- One of two halves that clad the base of an indoor delivery robot; this one covers the leading end.
- Datum: floor level, midway between the drive wheels; y points to this end.
- Skirt below: top at 66 mm, 414 mm wide, reaching y = 242. Its rib tips stand behind this part's lower edge.
- Drive tyres: outer faces at x = ±194.5, up to 140 mm high, behind this part's sides at the seam.
- Other half: meets it at y = 0. Below 191 mm its edge is a 1.4 mm outer skin, open behind for 3.3 mm.
- Steel deck: top at 190 mm. A cover plate lies above it, from 213 to 216 mm, and needs its edge carried.
- Fixing: posts at x = ±80, y = 192 end at 205 mm. The cover's feet come down to 206.8 mm above them.
- Lidar: 70 mm across at y = 165. The cover has a notch from there to the end, 73 mm wide and widening 0.34 mm a side per mm. This part must close it.
- Must come off along y for service, with only the two post screws out.
- Takes knocks and an 80 N push; 2,000 a year.

The half must slide off along y, so I also mould it along y: everything that releases from the tool then clears the robot too. The sides narrow toward the end by about 0.7 degrees for draft. Only the two upright screw holes lie across the draw; they are drilled in a jig after moulding. ABS with a 3 mm wall suits knocks and a visible face, and 2,000 a year carries a mould.

At the seam a tongue 1.3 mm thick and 3 mm long slips behind the other half's skin, which covers the joint without screws at the sides. It does not hold this half against a push inward. At the lower edge by the seam, 80 N bends the 3 mm wall by more than 20 mm, even if it is taken as fixed along its top and at the skirt's next rib, 108 mm away. The turning tyre is only 8 mm behind it. So I ask the deck's designer for a steel angle behind the lap on each side, 60 mm wide and 3 mm thick. Its foot is screwed down on top of the deck, which ends at x = ±192. Its leg passes the deck's edge and reaches down to 70 mm, parallel to the wall and 1 mm clear of it. Over its 120 mm the leg bends 1.6 mm under 80 N, or about 2 mm with the give of its foot, and the tyre is almost 4 mm away from it. Without the angles this half does not withstand the push. The wall is smooth there, so the half still slides off past them.

Two tabs, 16 mm wide and 1.8 mm thick, reach inward to the posts. They fill the gap under the cover's feet, so the cover's own screws clamp this half as well.

Six thin drafted ribs stand just clear of the deck under the bevelled top edge, to carry the rim of the cover. They do so once the rim is pressed down by 0.5 to 0.7 mm. The outer pair stands at x = ±165 and begins at y = 130, where it reaches 8 mm under the rim. At x = ±178, beginning at y = 110, it would miss the cover by 2.7 mm, as the cover's edge is at x = 174.7 there. At x = ±172 it would reach under the rim, but touch the edge of the deck. A flat tongue grows from the end wall into the lidar notch, with 0.3 mm of gap at its sides and a round cut-out for the lidar.

The part in CadQuery (millimetres):

```python
"""Rear base shell: the half toward +y, the end that leads when the robot drives."""

import math
import cadquery as cq


def both(*spots):
    """Each spot and its twin on the other side, the left one first."""
    return [(side * x, y) for x, y in spots for side in (-1, 1)]


WALL = 3
SEAM = 0.3
SKIRT_TOP = 66
SLOT_LOW = 216
RIB_TOP, LAP, TAB_T, RIBS = SLOT_LOW - WALL - SEAM, 3, 1.8, both((60, 206), (125, 182), (165, 130))
# height, half width, front and back of each row
BASE = ((SKIRT_TOP + SEAM, 206, -241, 241), (195, 204, -237, 237), (201, 202, -235, 235),
        (214, 192, -225, 225), (SLOT_LOW, 188, -221, 221))
COVER = (184, -217, 217)
FULLNESS, PINCH = 2.96, 0.012  # draft along y from the seam; fuller corners make up for it
DECK_Z = 190
CLEAR = 4.5  # M4, ISO 273 medium
LIDAR_Y = 165
LIDAR_HOLE = 73
NOTCH_FLARE = 0.34
COVER_SCREWS = both((80, 192))
COVER_POST_H = 15
TAB_Z = DECK_Z + COVER_POST_H


def outline(z, half, front, back):
    """A rounded square in plan, narrowing toward +y by the pinch."""
    points = []
    for k in range(49):
        c, s = math.cos(k * math.pi / 24), math.sin(k * math.pi / 24)
        reach = (abs(c) ** FULLNESS + abs(s) ** FULLNESS) ** (-1 / FULLNESS)
        y = (front + back) / 2 + (back - front) / 2 * reach * s
        points.append(cq.Vector((half - PINCH * y) * reach * c, y, z))
    along = (back - front) * math.pi / 48
    across = cq.Vector(-half * math.pi / 24, 0, 0)
    right, left = cq.Vector(-PINCH * along, along, 0), cq.Vector(-PINCH * along, -along, 0)
    spans = ((0, 12, right, across), (12, 24, across, left), (24, 48, left, right))
    return cq.Wire.assembleEdges(
        [cq.Edge.makeSpline(points[a:b + 1], tangents=ends, parameters=list(range(b - a + 1)), scale=False)
         for a, b, *ends in spans]
    )


def skin(rows):
    """The solid through the rows."""
    return cq.Workplane(obj=cq.Solid.makeLoft([outline(*row) for row in rows], True))


def block(x0, x1, y0, y1, z0, z1):
    return cq.Workplane(origin=(x0, y0, z0)).box(x1 - x0, y1 - y0, z1 - z0, centered=False)


def wedge(x, *rows):
    """A drafted bar along y; a row is the y of an end, its half width, bottom and top."""
    ends = [
        cq.Wire.makePolygon([(x - w, y, low), (x + w, y, low), (x + w, y, high), (x - w, y, high)], close=True)
        for y, w, low, high in rows
    ]
    return cq.Workplane(obj=cq.Solid.makeLoft(ends, True))


def base_room(wall):
    """The inside of a base shell, up to the underside of the cover."""
    steps = ((-2 / wall, 1), (-0.2, 1), (-0.5, 0.9), (-0.8, 0.65), (-0.9, 0.45))  # down and inward, in walls
    return skin([(z + down * wall, half - k * wall, front + k * wall, back - k * wall)
                 for (z, half, front, back), (down, k) in zip(BASE, steps)])


def cover_opening():
    half, front, back = COVER
    return skin([(z, half - inset, front + inset, back - inset)
                 for z, inset in ((SLOT_LOW - 2 * WALL, -1.5), (SLOT_LOW + 1, -2.4))])


def screw_tabs(spots, half, length, seat, thick):
    """Drafted feet that lie on a plate and run the length along y from their screws; each has a hole."""
    tabs = cq.Workplane()
    for x, y in spots:
        ends = []
        for along in (length, -6):
            more = along * 0.01
            ends.append((y + along, half + more, seat - more + 0.08, seat + thick + more))
        tabs = tabs.add(wedge(x, *ends))
    drills = (
        cq.Workplane(origin=(0, 0, seat))
        .pushPoints(spots)
        .circle(CLEAR / 2)
        .extrude(WALL + 1, both=True)
    )
    return tabs.combine().cut(drills)


def lidar_notch(*rows, gap=0):
    """The notch in the cover, which widens toward +y; a row is a distance from the lidar's axis, a bottom and a top."""
    return wedge(0, *[(LIDAR_Y + along, LIDAR_HOLE / 2 + along * NOTCH_FLARE - gap, low, high)
                      for along, low, high in rows])


low = SLOT_LOW - WALL
shell = (
    skin(BASE)
    .intersect(block(-300, 300, -LAP, 300, 0, 300))
    .cut(base_room(WALL))
    .cut(cover_opening())
)

# Drafted ribs under the bevel, just clear of the steel deck and the cover, to carry the cover's edge when it is pressed down
fittings = screw_tabs(COVER_SCREWS, 8, 45, TAB_Z - 0.04, TAB_T)
for x, y in RIBS:
    fittings = fittings.union(
        wedge(x, (y, 0.6, DECK_Z + 0.5, RIB_TOP - 0.2), (y + 60, 1.2, DECK_Z - 0.1, RIB_TOP + 0.4))
    )
shell = shell.union(fittings.intersect(base_room(WALL - 0.8)))

# the lap that reaches into the other half
lap = base_room(1.7).intersect(block(-300, 300, -9, 9, 0, DECK_Z))
shell = shell.cut(block(-300, 300, -LAP - 1, 0, 0, 300).cut(lap))

# this tongue closes the notch through which the lidar comes out
tongue = (
    lidar_notch((8, low + 0.5, SLOT_LOW - 0.8), (61, low, SLOT_LOW - SEAM), gap=SEAM)
    .cut(cq.Workplane(origin=(0, LIDAR_Y, 0)).circle(LIDAR_HOLE / 2).extrude(300))
    .intersect(base_room(SEAM))
)

result = shell.union(tongue)
```
